This piece moves a robot's tool spindle up and down. Measure from the spindle axis, with x away from the arm.

- Two 12 mm guide shafts at y ±34. Their plain bushings are 21 mm outside and 30 long, with snap-ring grooves 20.4 apart, and bear 20 MPa.
- A ball nut at x −34: body 22 mm, four M4 on 32 at 60°, 120°, 240° and 300°.
- The spindle hangs in two bearings, 8 × 22 × 7. A cap above clamps them, with four M3 on 28 from 45°, and needs them 2 mm proud.
- Rubber buffers with M6 threads above and below, at x −38, y 34.
- The surrounding channel is 100 wide, and its web is at x −54.
- Limit switches and cables fill x −54 to −24, y −26 to −49. The switches look towards +y and sense the carriage at 1 mm.
- Thrust of 600 N, briefly 1,500 N, at the spindle.
- Two a year.

The nut pushes 34 mm away from the spindle, so 1,500 N tilts the carriage with 51 N m. Each bushing takes half: 6 × 25.5/(0.012 × 0.030²) = 14 MPa of its 20. Friction raises that while the carriage moves, so the brief 1,500 N is to be tested.

One milled plate of 6061-T6, 74 × 98 × 25 mm, holds all the bores parallel. Their seats can be bored in one clamping.

- The bushings sit in lands 20.2 mm long, between 27 mm pockets that give the snap rings room. With rings of 1.2 mm in grooves of 1.3, that leaves 0.4 mm of end play.
- The spindle's seat is 12 mm deep for 14 mm of bearings, so they stand 2 mm proud for the cap.
- One corner is cut away for switches and cables. Its edge at y −25 is the face that the switches sense.
- The buffers share one hole, threaded 12 mm deep from each side.

CAD program (CadQuery, mm):

```python
"""Carriage. x counts from the elbow axis, so the spindle axis stands at x 342; z counts from the underside."""

import math
import cadquery as cq

LINK_2 = 342  # elbow axis to spindle axis
PITCH = {3: 0.5, 4: 0.7, 5: 0.8, 6: 1, 8: 1.25, 10: 1.5}
TAP_DRILL = {3: 2.5, 4: 3.3, 5: 4.2, 6: 5, 8: 6.8, 10: 8.5}
THREAD_DEPTH = {3: 8, 4: 12, 5: 13, 6: 14, 8: 15, 10: 20}
LEAD_IN = 0.5
BEARING_PROUD = 2
PLATE_T = 25
SCREW_X = 308
GUIDE_Y = 34
THRUST = (8, 22, 7)
THRUST_SEAT = 2 * THRUST[2] - BEARING_PROUD
THRUST_WAY = 18
CAP_PCD = 28
CARRIAGE_X = (290, 364)
CARRIAGE_W = 98
CORNER_X, CORNER_Y, CORNER_R = 324, -25, 7  # the cables and the limit switches stand in this corner
BUSH = (12, 21, 30)
BUSH_LAND = 20.2
CLIP_POCKET = 27
NUT_D = 22
NUT_PCD = 32
NUT_ANGLES = (60, 120, 240, 300)
BUFFER_AT = (304, 34)
BUFFER_STUD = (6, 10)
BUFFER_THREAD = 12


def polar(r, angle):
    return r * math.cos(math.radians(angle)), r * math.sin(math.radians(angle))


def bolt_circle(pcd, count, start=0, centre=(0, 0)):
    return at_angles(pcd, [start + 360 * k / count for k in range(count)], centre)


def at_angles(pcd, angles, centre=(0, 0)):
    return [(centre[0] + x, centre[1] + y) for x, y in (polar(pcd / 2, a) for a in angles)]


def drill(z, spots, d, depth):
    return cq.Workplane("XY", origin=(0, 0, z)).pushPoints(spots).circle(d / 2).extrude(-depth)


def turned(z, spots, profile):
    """Cutters revolved from (radius, height) points, one at each spot."""
    cutter = cq.Workplane("XZ").polyline(profile).close().revolve(360, (0, 0), (0, 1)).val()
    return (
        cq.Workplane("XY", origin=(0, 0, z))
        .pushPoints(spots)
        .eachpoint(lambda loc: cutter.moved(loc), useLocalCoordinates=True)
    )


def tap(z, spots, size):
    """Blind threads, drilled three pitches deeper."""
    depth = THREAD_DEPTH[size]
    d = TAP_DRILL[size]
    drilled = depth + 3 * PITCH[size]
    return turned(z, spots, [
        (0, 0),
        (size / 2, 0),
        (size / 2, -depth),
        (d / 2, -depth),
        (d / 2, -drilled),
        (0, -drilled - 0.3 * d),
    ])


def seat(z, spots, d, depth):
    """A bore that fits, with its lead-in."""
    return turned(z, spots, [
        (0, 0),
        (d / 2 + LEAD_IN, 0),
        (d / 2, -LEAD_IN),
        (d / 2, -depth),
        (0, -depth),
    ])


GUIDES = [(LINK_2, s * GUIDE_Y) for s in (1, -1)]
SCREW_AT, SPINDLE_AT = (SCREW_X, 0), (LINK_2, 0)


def carriage_outline():
    (x0, x1), half = CARRIAGE_X, CARRIAGE_W / 2
    return [(x0, CORNER_Y), (x0, half), (x1, half), (x1, -half), (CORNER_X, -half), (CORNER_X, CORNER_Y)]


pocket = (PLATE_T - BUSH_LAND) / 2

plate = (
    cq.Workplane("XY")
    .polyline(carriage_outline())
    .close()
    .extrude(PLATE_T)
    .edges("|Z")
    .edges(cq.selectors.NearestToPointSelector((CORNER_X, CORNER_Y, PLATE_T / 2)))
    .fillet(CORNER_R)
    .edges("|Z and (<X or >X or <Y)")
    .fillet(2)
)

carriage = (
    plate
    .cut(seat(PLATE_T, [SCREW_AT], NUT_D, PLATE_T))
    .cut(tap(PLATE_T, at_angles(NUT_PCD, NUT_ANGLES, SCREW_AT), 4))
    .cut(drill(PLATE_T, [SPINDLE_AT], THRUST_WAY, PLATE_T))
    .cut(seat(PLATE_T, [SPINDLE_AT], THRUST[1], THRUST_SEAT))
    .cut(tap(PLATE_T, bolt_circle(CAP_PCD, 4, 45, SPINDLE_AT), 3))
    .cut(drill(PLATE_T, GUIDES, CLIP_POCKET, pocket))
    .cut(drill(pocket, GUIDES, CLIP_POCKET, pocket))
    .cut(seat(PLATE_T - pocket, GUIDES, BUSH[1], PLATE_T))
    .cut(drill(PLATE_T, [BUFFER_AT], TAP_DRILL[BUFFER_STUD[0]], PLATE_T))
    .cut(drill(PLATE_T, [BUFFER_AT], BUFFER_STUD[0], BUFFER_THREAD))
    .cut(drill(BUFFER_THREAD, [BUFFER_AT], BUFFER_STUD[0], BUFFER_THREAD))
)

result = carriage
```
